Two gripping heads hang from a robot's horizontal boom, a box whose side walls are 250 mm apart over their outer faces; this part is one side wall of its overhang. From its inner end, where it joins the wall before it, the boom is braced from above at 532 mm, and the heads hang at 1,480 and 3,380 mm. Each head with its load weighs 4.1 kN. The boom ends at 3,600 mm. Its top and bottom plates lie 319 mm apart, and inner frames stand at 600, 1,500, 2,400 and 3,592 mm. Air hoses and cables run inside and must be reached by hand along the way. The boom is moved constantly, so mass counts. 24 a year.

Both heads and the boom itself put about 11 kN of shear just beyond the brace, so one wall carries some 6 kN. A solid plate would be barely loaded. That leaves metal to spare for openings, which give access to the hoses and save mass.

I cut eleven holes of 145 mm, wide enough for a hand, at 300 mm pitch from 150 mm on. At a hole 174 mm of height remains, and with 7.94 mm thickness the shear is about 4 MPa.

The pitch isn't free. It puts the frames at 600, 1,500 and 2,400 mm midway between holes, where 155 mm of solid plate takes their welds. The last hole is at 3,150 mm, so the wall is whole above the middle of the outer head.

The plate is S355, 3,600 by 319 mm, laser-cut in one piece and painted with the boom.

The model, in CadQuery:

```python
"""Boom web."""

import cadquery as cq

T8 = 7.94
BOOM_L = 5100
BOOM_H = 335
BOOM_SPLICE = 1500
BOOM_HOLE = 145
BOOM_HOLES = [150 + 300 * k for k in range(16)]


def boom_web(start, end):
    return (
        cq.Workplane("XY")
        .box(end - start, BOOM_H - 2 * T8, T8, centered=(False, True, False))
        .faces(">Z")
        .workplane(origin=(0, 0, T8))
        .pushPoints([(x - start, 0) for x in BOOM_HOLES if start < x < end])
        .hole(BOOM_HOLE)
    )


def make_boom_web():
    """Side of the boom's overhang."""
    return boom_web(BOOM_SPLICE, BOOM_L)


result = make_boom_web()
```
